Please design the floor of a humanoid robot's trunk. The 7.2 kg battery, 244 mm wide, slides in over it from behind, so nothing may stand up from its top.

Datum: x from the mid-plane, y backward from the shoulder axis, z up from the tops of the two pelvis parts below.

- Below: a keel 10 mm thick at x 0, with M5 threads at y -48, 20 and 88; and a cross plate from y 106 to 118, with M5 threads at x ±18 and ±48, y 112.
- Above: two side plates 8 mm thick at x ±130, from y -30 to 85, with M4 threads in their feet at y -18, 28 and 73.
- In front: an upright sheet against y -30, held by M4 screws at x ±33 and ±64, z 5. Its foot is cut away from x -26 to 26, up to z 11.

A hip can put 300 N m about the lateral axis through it. We need 200 a year, for dry indoor use.

The plate ties keel, cross plate and side plates together and must stay flat on top. The 300 N m becomes a couple between the front keel screw and the rear row, 160 mm apart: 300 / 0.16 = 1.9 kN. I mill it from 7075 plate, which also gives strong threads in a thin edge.

It is 10 mm thick, because an M5 head of 5 mm over a 4.5 mm grip then lies 0.5 mm below the top. The side plates' screws come from below, with their heads sunk too. Four M4 threads in the front edge take the sheet.

The outline is 272 x 177 mm, with a narrow tongue in front that reaches the first keel screw. Four windows save mass. They leave a 24 mm rib over the keel, wide enough for the screw heads, and 15 mm bands under the side plates. All window corners have an 11 mm radius for the cutter.

The part in FreeCAD (millimetres):

```python
"""Base plate. Its underside, z 0 in the brief, lies at z = 108 here."""

import math
import FreeCAD as App
import Part
from FreeCAD import Vector

LEFT, RIGHT = 1, -1
SIDE = (LEFT, RIGHT)
FRONT = Vector(0, -1, 0)
UP = Vector(0, 0, 1)
DOWN = Vector(0, 0, -1)
PITCH = {2: 0.4, 2.5: 0.45, 3: 0.5, 4: 0.7, 5: 0.8, 6: 1, 8: 1.25, 10: 1.5, 12: 1.75}
CLEAR = {2: 2.4, 2.5: 2.9, 3: 3.4, 4: 4.5, 5: 5.5, 6: 6.6, 8: 9}
HEAD = {2: 3.8, 2.5: 4.5, 3: 5.5, 4: 7, 5: 8.5, 6: 10, 8: 13}  # ISO 4762
MEDIUM_PLATE = 12  # thickness of the link that holds it


def sunk(places, depth):
    return [(point - out * depth, out) for point, out in places]


PELVIS_Y = 106
BASE_Z = 108
SLAB_T = 10
SIDE_X = 130
SIDE_FRONT = -30
SIDE_BACK = 85
DECK_T = 3
DECK_Y = SIDE_FRONT - DECK_T
# Each screw is the point of its seat and the direction out to its head.
BASE_SCREWS = [(Vector(x, y, BASE_Z + 4.5), UP) for x, y in ((0, -48), (0, 20), (0, 88), (-48, 112), (-18, 112), (18, 112), (48, 112))]
SIDE_SCREW_Y = (-18, 28, 73)
SIDE_FOOT_SCREWS = [(Vector(x, y, BASE_Z + 4.5), DOWN) for x in (-SIDE_X, SIDE_X) for y in SIDE_SCREW_Y]
DECK_FOOT_SCREWS = [(Vector(side * x, DECK_Y, BASE_Z + SLAB_T / 2), FRONT) for side in SIDE for x in (33, 64)]


def outline(z, *corners):
    """A polygon in plan view at height z from (x, y, corner radius)."""
    points, arcs, edges = [Vector(x, y, z) for x, y, r in corners], [], []
    for before, here, after, corner in zip(points[-1:] + points, points, points[1:] + points[:1], corners):
        a, b = (before - here).normalize(), (after - here).normalize()
        half, r = a.getAngle(b) / 2, corner[2]
        middle = (a + b).normalize()
        arcs.append((here + a * (r / math.tan(half)), here + middle * (r / math.sin(half) - r), here + b * (r / math.tan(half))))
    for arc, following in zip(arcs, arcs[1:] + arcs[:1]):
        edges.append(Part.Arc(*arc).toShape())
        edges.append(Part.LineSegment(arc[2], following[0]).toShape())
    return Part.Face(Part.Wire(edges))


def oblong(z, x0, x1, y0, y1, radius):
    return outline(z, (x0, y0, radius), (x1, y0, radius), (x1, y1, radius), (x0, y1, radius))


def symmetric(*corners):
    """The corners of one half, and their mirror images."""
    return [*corners, *[(-x, y, r) for x, y, r in reversed(corners) if x]]


def drill(part, places, d, depth):
    return part.cut([Part.makeCylinder(d / 2, depth, point, out * -1) for point, out in places])


def tap(part, places, size, depth):
    """Blind threads, with the tap drill running on below them."""
    part = drill(part, places, size, depth)
    return drill(part, places, size - PITCH[size], depth + 2 * PITCH[size])


def counterbore(part, seats, size, grip, above):
    """Clearance holes under the screws' seats, and room for their heads above."""
    part = drill(part, seats, CLEAR[size], grip)
    return drill(part, sunk(seats, -above), HEAD[size] + 0.8, above)


edge, back = SIDE_X + 6, PELVIS_Y + MEDIUM_PLATE
slab = Vector(0, 0, SLAB_T)
part = outline(BASE_Z, *symmetric((10, -58, 4), (18, SIDE_FRONT, 9), (edge, SIDE_FRONT, 4), (edge, SIDE_BACK + 2, 6), (64, back + 1, 10))).extrude(slab)
for side in SIDE:
    x0, x1 = sorted((side * 12, side * (SIDE_X - 9)))
    for y0, y1 in ((-14, 22), (30, 82)):
        part = part.cut(oblong(BASE_Z, x0, x1, y0, y1, 11).extrude(slab))
part = counterbore(part, BASE_SCREWS, 5, 4.5, SLAB_T)
part = counterbore(part, SIDE_FOOT_SCREWS, 4, SLAB_T, 4.5)
part = tap(part, sunk(DECK_FOOT_SCREWS, DECK_T), 4, 10)

result = part.removeSplitter()
Part.show(result)
```
